This is the fixed half of a small gimbal motor, 10,000 a year; heights run from its mounting face, where a flat arm takes four M2.5 screws on a 25 mm circle, 45 degrees from the leads, entering up to 3 mm. It holds two 10 × 15 × 4 mm bearings at heights 4.2 and 9.5 mm, a 13 mm nut below them that a driver must reach, and a 6 mm stator core from height 6.8 mm, with an 18 mm bore and a flat 8.6 mm from the axis, opposite the leads; a wiring board (35 mm outside, 21.6 mm bore) lies at 4.5 to 5.3 mm, with wire ends 0.5 mm below it at radius 16 to 16.5 mm. Three 2 mm sleeved leads enter at height 2 mm, 3 mm apart, to be soldered in a row 12.1 mm from the axis, under a turning ring (40 mm outside, 37.6 mm bore) at height 4.4 mm, while the part takes 98 N upward, 0.11 N m and 3.1 W of heat in dusty air.

Heat and alignment decide this part. 6061-T6 carries the 3.1 W to the arm, and turning both bearing seats and the core's seat in one chucking keeps them concentric.

The seats are 14.99 mm; a tighter fit would bind the thin rings. A 1.3 mm shoulder between them takes the 98 N: 98 / (π × 15 × 1.3) = 1.6 MPa. The tube is 17.92 mm outside, leaving room for glue, with a matching flat against the torque.

The screw holes are blind, 3.7 mm deep in a 4.3 mm shelf, so a long screw stops in metal. Outside the shelf the floor drops to 1.5 mm, well clear of the wire ends. A 17.5 mm recess admits the nut's driver.

Each lead has a closed 2.1 mm hole through the rim, which keeps it off the ring. A 9 × 6.2 mm window gives access for soldering. The rim stops at 3.9 mm, and a 37 mm lip rises inside the ring to 5 mm against dust. The part is anodised black.

The part in build123d (millimetres):

```python
"""Base. Mounting plate and bearing tube in one piece; origin in the mounting face."""

import math
from build123d import *

MOTOR_D = 40
BASE_H = 3.9
BASE_CHAMFER = 0.3
EDGE_BREAK = 0.1
LEAD_IN = 0.3
SCREW_D = 2.5
SCREW_PITCH = 0.45
SCREW_MOUTH_D = 2.7
SCREW_COUNT = 4
BASE_PCD = 25
BASE_HOLE_ANGLE = 45
BASE_THREAD_L, BASE_HOLE_L = 3, 3.7  # flat-bottomed: too long a screw stops in metal, short of board and coils
STATOR_BORE = 18
STATOR_Z = 6.8
KEY_FLAT = 8.6  # from the axis to the flat that takes the stator's torque
BEARING_D = 15
BEARING_W = 4
LOWER_BEARING_Z, UPPER_BEARING_Z = 4.2, 9.5
BEARING_SEAT_D = BEARING_D - 0.01  # M7: a tighter seat would bind these thin rings
TUBE_TOP = UPPER_BEARING_Z + BEARING_W
RECESS_D = 17.5  # room for the nut's driver
SHOULDER_BORE = 14  # between the bearings
BOSS_D = 21  # the stator stands on it
LIP_D, LIP_BORE, LIP_TOP = 37, 35.6, 5  # a dust lip inside the ring
SHELF_D, SHELF_Z = 29.5, 4.3  # holds the blind mounting holes
TRENCH_Z = 1.5  # the floor under the coils' soldered ends
TUBE_PLAY = 0.08  # for the punched bore and its glue; a fixture centres the stator while it cures
TUBE_D = STATOR_BORE - TUBE_PLAY
TUBE_FLAT = KEY_FLAT - TUBE_PLAY / 2
RELIEF_W, RELIEF_DEPTH = 0.5, 0.1  # at the foot of the tube, so that the core sits flat on the boss
WINDOW_W, WINDOW_L, WINDOW_CORNER = 9, 6.2, 1.7  # the leads are soldered and potted through it
WINDOW_START = 10.8  # from the axis
LEAD_HOLE_D, LEAD_MOUTH_D = 2.1, 2.5  # a closed hole for each lead keeps it off the turning ring
STRAND_Y = 12.1  # from the axis to the row where the leads are soldered into the wiring board
LEAD_PITCH = 3
LEAD_Z = 2
STRAND_BEND_R = 2.1
JACKET_Y = STRAND_Y + STRAND_BEND_R
LEAD_X = {"A": LEAD_PITCH, "B": 0, "C": -LEAD_PITCH}
OUT = Vector(0, 1, 0)


def corners(sketch, *points):
    """The sketch's vertices at these points."""
    return [sketch.vertices().sort_by_distance(point)[0] for point in points]


def lead_window():
    # The opening under the leads' joints
    with BuildSketch() as window:
        with Locations((0, WINDOW_START)):
            RectangleRounded(WINDOW_W, WINDOW_L, WINDOW_CORNER, align=(Align.CENTER, Align.MIN))
    return window.sketch


def lead_mouths():
    """Where the leads' holes meet the base's rim."""
    return [Vector(x, math.sqrt((MOTOR_D / 2) ** 2 - x**2), LEAD_Z) for x in LEAD_X.values()]


rim, seat, tube = MOTOR_D / 2, BEARING_SEAT_D / 2, TUBE_D / 2
window = lead_window()
with BuildPart() as base:
    with BuildSketch(Plane.XZ) as section:
        Polygon(
            (RECESS_D / 2, 0), (rim, 0), (rim, BASE_H),
            (LIP_D / 2, BASE_H), (LIP_D / 2, LIP_TOP), (LIP_BORE / 2, LIP_TOP), (LIP_BORE / 2, TRENCH_Z),
            (SHELF_D / 2, TRENCH_Z), (SHELF_D / 2, SHELF_Z),
            (BOSS_D / 2, SHELF_Z), (BOSS_D / 2, STATOR_Z), (tube, STATOR_Z), (tube, TUBE_TOP),
            (seat, TUBE_TOP), (seat, UPPER_BEARING_Z), (SHOULDER_BORE / 2, UPPER_BEARING_Z),
            (SHOULDER_BORE / 2, LOWER_BEARING_Z + BEARING_W), (seat, LOWER_BEARING_Z + BEARING_W),
            (seat, LOWER_BEARING_Z), (RECESS_D / 2, LOWER_BEARING_Z), align=None)
        chamfer(corners(section, (rim, 0), (RECESS_D / 2, 0)), BASE_CHAMFER)
        chamfer(corners(section, (tube, TUBE_TOP), (seat, TUBE_TOP), (seat, LOWER_BEARING_Z), (BOSS_D / 2, STATOR_Z)), LEAD_IN)
        chamfer(corners(section, (rim, BASE_H), (LIP_D / 2, LIP_TOP)), EDGE_BREAK)
        with Locations((tube - RELIEF_DEPTH, STATOR_Z)):
            Rectangle(RELIEF_DEPTH, RELIEF_W, align=Align.MIN, mode=Mode.SUBTRACT)
    revolve(axis=Axis.Z)
    with Locations((0, -TUBE_FLAT, STATOR_Z)):  # the stator's flat
        Box(TUBE_D, TUBE_D, TUBE_TOP, align=(Align.CENTER, Align.MAX, Align.MIN), mode=Mode.SUBTRACT)
    extrude(window, amount=SHELF_Z, mode=Mode.SUBTRACT)
    with Locations(*[Plane(mouth, z_dir=OUT) for mouth in lead_mouths()]):
        CounterSinkHole(LEAD_HOLE_D / 2, LEAD_MOUTH_D / 2, rim - JACKET_Y, counter_sink_angle=90)
    with Locations(Rotation(180, 0, 0)), PolarLocations(BASE_PCD / 2, SCREW_COUNT, BASE_HOLE_ANGLE):
        CounterSinkHole(SCREW_D / 2, SCREW_MOUTH_D / 2, BASE_THREAD_L, counter_sink_angle=90)
        Hole((SCREW_D - SCREW_PITCH) / 2, BASE_HOLE_L)

result = base.part
```
